Accessories for a dental mill lie in a drawer in its cabinet. Design the drawer's right side.

- Datum: the rear face of the drawer front (y = 0) and the runner's centreline (z = 0).
- The runner lies against this side's inner face, below the drawer's bottom. It's 35 mm high, and its fixing holes are at y = 29, 99 and 169.
- The bottom panel is 12 mm thick, from z = 21 to z = 33, and reaches 5.8 mm beyond the inner face.
- The back panel is 15 mm thick, from y = 381 to y = 396, and stands on the bottom's level.
- Free height in the cabinet is from z = -24 to z = 154.
- This side carries half of the drawer's 170 N.
- 300 are needed each year, for a dry interior.

All the load passes from the bottom panel through this board into the runner. I use 15 mm MDF, 396 mm long and 170 mm high, from z = -18 to z = 152. That clears the opening by 2 mm above and 6 mm below.

The bottom sits in a groove 6 mm deep and 12.2 mm high, which leaves 9 mm of board behind it. Below the groove, 39 mm of full-thickness board gives the runner a flat face. Its three screws have pilot holes almost 10 mm deep, which stop 5 mm short of the outside.

Two 8 mm dowels enter the front end 20.5 mm deep, and two enter the inner face at the back panel 11.5 mm deep. All are drilled in a jig, so the dowels square the box when it's glued. Routing needs one cutter for outline and groove. Lacquer seals the edges.

The model, in OpenSCAD:

```openscad
// Drawer right side. Heights count from the cabinet's underside, so the runner's
// centreline is at z = 596; the inner face is at x = 515.

$fn = 96;
eps = 0.1;

DRAWER_X = [29, 530];
DRAWER_Z = [578, 748];
DRAWER_DEPTH = 396;
DRAWER_BOARD = 15;
SLIDE_THICK = 12.7;
RUNNER_Y = 4;
RUNNER_Z = 596;
BATTEN_TOP = 614;
RUNNER_X = DRAWER_X[1] - DRAWER_BOARD - SLIDE_THICK;
RUNNER_HOLES = [25, 95, 165];  // in the moving rail, from its front end
DRAWER_FLOOR = [BATTEN_TOP + 3, BATTEN_TOP + 15];
DOWEL_D = 8;
DOWEL_IN_FACE = 11;
DOWEL_IN_EDGE = 19;
DRAWER_DOWEL_Z = [655, 720];
SCREW_LENGTH = 12;
PILOT_D = 2.8;

x = DRAWER_X[1];
inner = x - DRAWER_BOARD;

module block(x, y, z) {
    translate([x[0], y[0], z[0]])
        cube([x[1] - x[0], y[1] - y[0], z[1] - z[0]]);
}

// The dowel's end in the face lies behind the origin, its end in the edge along +z.
module dowel_hole() {
    translate([0, 0, -DOWEL_IN_FACE - 0.5])
        cylinder(d = DOWEL_D + 0.1, h = DOWEL_IN_FACE + DOWEL_IN_EDGE + 2);
}

// Pilot hole for a screw that cuts its own thread.
module pilot() {
    cylinder(d = PILOT_D, h = SCREW_LENGTH + 0.5);
}

difference() {
    block([inner, x], [0, DRAWER_DEPTH], DRAWER_Z);

    // groove for the bottom
    block([x - 20, x - 9], [-eps, DRAWER_DEPTH + eps], [DRAWER_FLOOR[0], DRAWER_FLOOR[1] + 0.2]);

    for (z = DRAWER_DOWEL_Z) {
        // front dowels
        translate([x - DRAWER_BOARD / 2, 0, z])
            rotate([-90, 0, 0])
                dowel_hole();

        // back dowels
        translate([inner, DRAWER_DEPTH - DRAWER_BOARD / 2, z])
            rotate([0, -90, 0])
                dowel_hole();
    }

    // runner screws
    for (y = RUNNER_HOLES)
        translate([RUNNER_X + SLIDE_THICK - 2.75, RUNNER_Y + y, RUNNER_Z])
            rotate([0, 90, 0])
                pilot();
}
```
